- Holds one corner of a car seat to the deck of a moving platform.
- The deck, from the top down: a 4 mm skin with a 9 mm hole, an 80 mm high box-section rib with a 22 mm hole through both walls, and a 2 mm lower skin with a 24 mm hole. All holes share one axis.
- The seat's foot is 5 mm thick. An M8 × 25 screw comes down through it.
- Four such points per seat, 400 mm apart across and 360 mm lengthways.
- Rider and seat weigh 115 kg. Allow a 2 g jolt sideways at 450 mm height: 1.3 kN of upward pull on one point.
- The seat must stay on even if an adhesive joint lets go.
- Constant vibration, indoors. Annual quantity: 80.

An upward pull that must not depend on glue calls for a head under the deck. The anchor is a headed stud that goes in from below, and the screw draws its head against the lower skin.

The head is 34 mm across and 5 mm thick. Over the 24 mm hole, and less its chamfer, it bears on about 400 mm², so 1.3 kN is only 3 MPa.

The shank is 21.8 mm in the rib's 22 mm holes. The 0.1 mm all round takes adhesive, which stops rattle and carries side loads into the rib. It ends right under the upper skin, so the tightened screw clamps against solid metal and cannot crush the box section.

The M8 thread is 20 mm deep, and the screw fills 25 − 5 − 4 = 16 mm of it, twice its diameter, which suits aluminium. The part is turned from 6061 bar.

The part in CadQuery (millimetres):

```python
"""Seat anchor; z = 0 is the underside of the rib, and +z points up to the seat."""

import cadquery as cq

COARSE = {3: 0.5, 4: 0.7, 5: 0.8, 6: 1, 8: 1.25, 10: 1.5, 12: 1.75, 16: 2, 20: 2.5}  # ISO 261 pitches
LEAD_IN = 0.5  # chamfer on turned edges and seats

CORE_T = 80
UNDER_T = 2
SEAT_ANCHOR_D = 22
HEAD_D, HEAD_T = 34, 5
THREAD_D, THREAD_DEPTH = 8, 20

# through a rib, with its head under the deck
head = (
    cq.Workplane("XY", origin=(0, 0, -UNDER_T - HEAD_T))
    .circle(HEAD_D / 2)
    .extrude(HEAD_T)
    .edges("%CIRCLE")
    .chamfer(LEAD_IN)
)
shank = (
    cq.Workplane("XY", origin=(0, 0, -UNDER_T))
    .circle((SEAT_ANCHOR_D - 0.2) / 2)
    .extrude(UNDER_T + CORE_T)
    .faces(">Z")
    .edges()
    .chamfer(LEAD_IN)
)

# Blind threads have three pitches of core hole under them.
pitch = COARSE[THREAD_D]
result = (
    head.union(shank)
    .faces(">Z")
    .workplane(origin=(0, 0, CORE_T))
    .cboreHole(THREAD_D - pitch, THREAD_D, THREAD_DEPTH, THREAD_DEPTH + 3 * pitch)
)
```
